Cover the brush motor on a cleaning robot against spray, stones and hands. The motor itself is IP65, so this need not be watertight. 200 a year.

Datum: the inner face of the plate that the motor is bolted to, and the rear face of the beam in front of it.

- Motor: 57 square, 136 long from the plate, axis 33 behind the beam and 3 below its mid-height. It shifts 2 mm fore and aft when the chain is set.
- Beam: 30 deep, 70 high. M4 threads in its top, 11 ahead of its rear face, at 58 and 134 from the plate.
- The plate closes the outer end and reaches 66 behind the beam.
- The motor's lead leaves forwards, into the beam.
- The glass is 25 below the beam.

Crews must be able to take it off without touching the motor.

The plate and the beam already close two sides, so the box needs only a rear wall, a top, a bottom and one end. All four fold from a single blank of 1.5 mm 5052-H32, cut by laser and bent on a press brake.

The rear wall lines up with the plate's edge, 66 behind the beam. It leaves 3 mm behind the motor, and 1 when the motor is set fully back. The end wall is 4.5 past the motor's tail. The front stays open for the lead.

The top runs 29 mm over the beam, where two 4.5 holes meet the M4 threads. The bottom stops 0.5 short of the beam's rear face. With two screws out, the box slides straight back off the motor.

The end wall stops 3 mm short of top and bottom. These open corners give the bends room, and let water out again, which a splash guard can afford.

The model, in FreeCAD:

```python
"""Motor box.

x runs forward from the rear wall's outer face, so the beam's rear face is at x = 66.
y = 0 is the end wall's outer face, and the plate's inner face is at y = -142.
z is the height above the glass, so the beam's underside is at z = 25.
"""

import FreeCAD as App
import Part
from FreeCAD import Vector

Z = Vector(0, 0, 1)
CLEAR = {3: 3.4, 4: 4.5, 5: 5.5, 6: 6.6, 8: 9}
DECK = 95
TUBE_W = 30
TUBE_H = 70
BEAM_X, BEAM_HALF = 330, 548
BEAM_REAR = BEAM_X - TUBE_W / 2
BOX_T, BOX_REAR, BOX_END, BOX_LAP, BOX_SCREW_X, BOX_SCREW_Y = 1.5, 249, 406, 344, 326, (414, 490)


def bent(points, t):
    """The section of sheet t thick whose middle runs through points, with right-angle bends of inner radius t."""
    points = [Vector(x, y, 0) for x, y in points]
    last = points[0] - Z.cross((points[1] - points[0]).normalize()) * (t / 2)
    edges = []
    # up the left side of the sheet, then back down the other
    for path in (points, points[::-1]):
        along = [(b - a).normalize() for a, b in zip(path, path[1:])]
        start = path[0] + Z.cross(along[0]) * (t / 2)
        edges.append(Part.makeLine(last, start))
        last = start
        for p, a, b in zip(path[1:], along, along[1:]):
            centre = p + (b - a) * (1.5 * t)
            r = t if Z.cross(a).dot(b) > 0 else 2 * t
            start, middle, end = centre - b * r, centre + (a - b).normalize() * r, centre + a * r
            edges.append(Part.makeLine(last, start))
            edges.append(Part.Arc(start, middle, end).toShape())
            last = end
        end = path[-1] + Z.cross(along[-1]) * (t / 2)
        edges.append(Part.makeLine(last, end))
        last = end
    return Part.Face(Part.Wire(edges))


mid, foot, length = BOX_T / 2, DECK - TUBE_H, BEAM_HALF - BOX_END
lap, reach = BOX_LAP - BOX_REAR, BEAM_REAR - 0.5 - BOX_REAR

channel = bent([(reach, foot - mid), (mid, foot - mid), (mid, DECK + mid), (lap, DECK + mid)], BOX_T).extrude(Z * (length - 2 * BOX_T))
channel.Placement = App.Placement(Vector(0, -2 * BOX_T, 0), App.Rotation(Vector(1, 0, 0), 90))

end_wall = bent([(mid, -2 * BOX_T - 1), (mid, -mid), (reach - 1.5, -mid)], BOX_T).extrude(Z * (TUBE_H - 4 * BOX_T))
end_wall.translate(Vector(0, 0, foot + 2 * BOX_T))

box = channel.fuse(end_wall).removeSplitter()
for y in BOX_SCREW_Y:
    box = box.cut(Part.makeCylinder(CLEAR[4] / 2, BOX_T, Vector(BOX_SCREW_X - BOX_REAR, BOX_END - y, DECK)))

result = box
Part.show(result)
```
